We need a small round trim piece that marks the joint on the outside of a toy elephant's hind leg. It should stand out in colour from the white leg and look like the end of an axle.

It sits on a flat seat in the ABS leg, where the surroundings leave a round space of 11.3 mm. In the middle of the seat a 3 mm hole goes through the 1.9 mm wall, with several millimetres free behind it. Nothing turns here and the joint is only decoration. Children will pick at the edge, so the piece has to stay on for good and offer a fingernail little to catch. Make 120,000 a year.

A moulded disc in blue ABS gives the contrast without paint, and ABS can be cemented to the ABS leg.

The head is 11 mm across, which leaves 0.15 mm all round in its space. It is 1.6 mm thick, with a 0.6 mm radius on the outer edge so that a nail slides off. A shallow round dimple, 6.6 mm across and 0.4 mm deep, makes it look like an axle's end.

A peg of 2.94 mm locates it in the 3 mm hole, with enough room for a film of cement. The peg is 2.6 mm long, so it passes right through the 1.9 mm wall, and its tip is chamfered to find the hole. The disc is round and has no right way up, so it goes in at any angle.

CAD program (build123d, mm):

```python
"""Hock disc."""

import math
from build123d import *

FRONT_LEG_ROWS = [
    (-23, -5, 3, -1, 1.5, 8, 0), (-21, -10.5, 8.5, -1, 3.5, 11.5, 0), (-15, -18, 16, -1, 7, 13.8, 0),
    (-5, -24, 21, -1, 10.5, 14.4, 0), (5, -27.5, 21, -2, 12, 14.4, 0),
    (15, -30.5, 17, -6, 12.5, 14.4, 0), (25, -32, 9.5, -12, 12.5, 14.2, 3), (38, -32, 0, -18, 12, 12.5, 10), (52, -31.5, -4, -19, 12, 11, 14),
    (64, -33, -4.5, -20, 13.5, 12, 17), (74, -39, -4.5, -22, 17, 15, 18)]
HIND_LEG_ROWS = [
    (-26, -6, 2, -2, 2, 8, 0), (-24, -12, 7, -3, 5, 11.5, 0), (-17, -20, 13.5, -6, 10.5, 13.8, 0),
    (-5, -25.5, 18, -9, 15, 14.4, 0), (8, -26.5, 18, -9, 16.5, 14.4, 0),
    (20, -23.5, 15.5, -7, 16.5, 14.4, 0), (32, -17.5, 13.5, -3, 16, 14, 0), (45, -9.5, 14.5, 2, 14, 12.5, 0), (56, -3, 19, 6, 12.5, 11.5, 0),
    (65, -3, 25, 9, 14.5, 13, 0), (72.5, -5, 29, 10, 17, 15, 0)]
FRONT_FOOT_ROWS = [(-11, -13, 15.5, 1, 14, 12.6, 0), (-8, -16, 17.5, 1, 16, 14.5, 0), (-4, -20.5, 18.5, 0, 18, 16.5, 0),
                   (1, -24.5, 16, -2, 19, 17, 0), (3, -24, 14.8, -3, 18.3, 16.7, 0)]
HIND_FOOT_ROWS = [(-8, -15, 14, -1, 14, 12.6, 0), (-5.5, -17.5, 15.5, -2, 16, 14.3, 0), (-2, -20, 16.5, -2, 18, 16, 0),
                  (2, -21, 17, -2, 18.7, 16.7, 0), (4.5, -20, 16, -2, 17.8, 16.2, 0)]
LEGS = {
    "front": dict(rows=FRONT_LEG_ROWS, foot=FRONT_FOOT_ROWS, wheel=(-27, -82.5), toe_up=18, pawl_turn=0, disc=(-4.5, -49), disc_d=8,
                  disc_z=7.5, cap_z=11.5, cap_slope=80, cap_line=40, ring=(18, 18), ring_gap=0, ticks=(123, -55),
                  screws=[(-15, -21), (-20, -61), (-17, 5)],
                  lines=[[(-40, -32), (-21, -37), (-7, -44)], [(-23.5, -91), (-16.5, -79)], [(-35.5, -85), (-27, -75.5)]]),
    "hind": dict(rows=HIND_LEG_ROWS, foot=HIND_FOOT_ROWS, wheel=(13, -77.5), toe_up=0, pawl_turn=54, disc=(15.5, -47), disc_d=11,
                 disc_z=10, cap_z=14, cap_slope=15, cap_line=55, ring=(16, 20.5), ring_gap=100, ticks=(138, -42),
                 screws=[(-2, -27), (8, -57), (-17.5, -4)], lines=[[(-14, -45), (0, -53)], [(8, -73.5), (9, -85)], [(-2.3, -73.5), (-2.5, -85)]])}
DISC_PEG_D = 3


def tan(degrees):
    return math.tan(math.radians(degrees))


def outline(points, grow=0.0, z=0.0):
    """A closed wire through corners (x, y) or (x, y, radius), grown outward."""
    area = sum(a[0] * b[1] - a[1] * b[0] for a, b in zip(points, [*points[1:], points[0]]))
    points, stops = points if area > 0 else points[::-1], []
    for k, p in enumerate(points):
        a, b, c = (Vector(q[0], q[1], z) for q in (points[k - 1], p, points[(k + 1) % len(points)]))
        u, v = (b - a).normalized(), (c - b).normalized()
        turn = math.atan2(u.cross(v).Z, u.dot(v))
        out = Vector(u.Y + v.Y, -u.X - v.X).normalized()
        b += out * (grow / math.cos(turn / 2))
        r = math.copysign(max(p[2] + math.copysign(1, turn) * grow, 0.2), turn) if len(p) > 2 else 0
        stops.append((b - u * (r * math.tan(turn / 2)), b - out * (r / math.cos(turn / 2) - r), b + v * (r * math.tan(turn / 2)), r))
    edges = []
    for (a, b, c, r), after in zip(stops, [*stops[1:], stops[0]]):
        edges += ([Edge.make_three_point_arc(a, b, c)] if r else []) + [Edge.make_line(c, after[0])]
    return Wire(edges)


def prism(points, z0, z1, draft=0.0, grow=0.0):
    """An outline drawn from z0 to z1, narrowing by the draft."""
    if not draft:
        return Solid.extrude(Face(outline(points, grow, z0)), (0, 0, z1 - z0))
    return Solid.make_loft([outline(points, grow, z0), outline(points, grow - abs(z1 - z0) * tan(draft), z1)], ruled=True)


def peg(at, d, z0, z1, draft=0.0):
    """A round peg, or the pin that forms a hole: d across at z0, narrowing toward z1 by the draft."""
    base = Plane((at[0], at[1], z0), x_dir=(1, 0, 0), z_dir=(0, 0, z1 - z0))
    if not draft:
        return Solid.make_cylinder(d / 2, abs(z1 - z0), base)
    return Solid.make_cone(d / 2, d / 2 - abs(z1 - z0) * tan(draft), abs(z1 - z0), base)


def turned(profile, at=(0, 0)):
    """A body of revolution about Z through corners (radius, z) or (radius, z, fillet)."""
    return Solid.revolve(Face(outline(profile)).moved(Plane.XZ.location), 360, Axis.Z).moved(Pos(*at))


def rectangle(x0, y0, x1, y1, r=None):
    return [(x, y, r) if r else (x, y) for x, y in ((x0, y0), (x1, y0), (x1, y1), (x0, y1))]


d = LEGS["hind"]["disc_d"]

with BuildPart() as disc:
    add(turned([(0, -2.6), (DISC_PEG_D / 2 - 0.3, -2.6), (DISC_PEG_D / 2 - 0.03, -2.2), (DISC_PEG_D / 2 - 0.03, 0),
                (d / 2, 0), (d / 2, 1.6, 0.6), (0, 1.6)]))
    add(peg((0, 0), d - 4.4, 1.2, 2) if d > 10 else prism(rectangle(0, -0.5, d, 0.5), 1.2, 2), mode=Mode.SUBTRACT)

result = disc.part
```
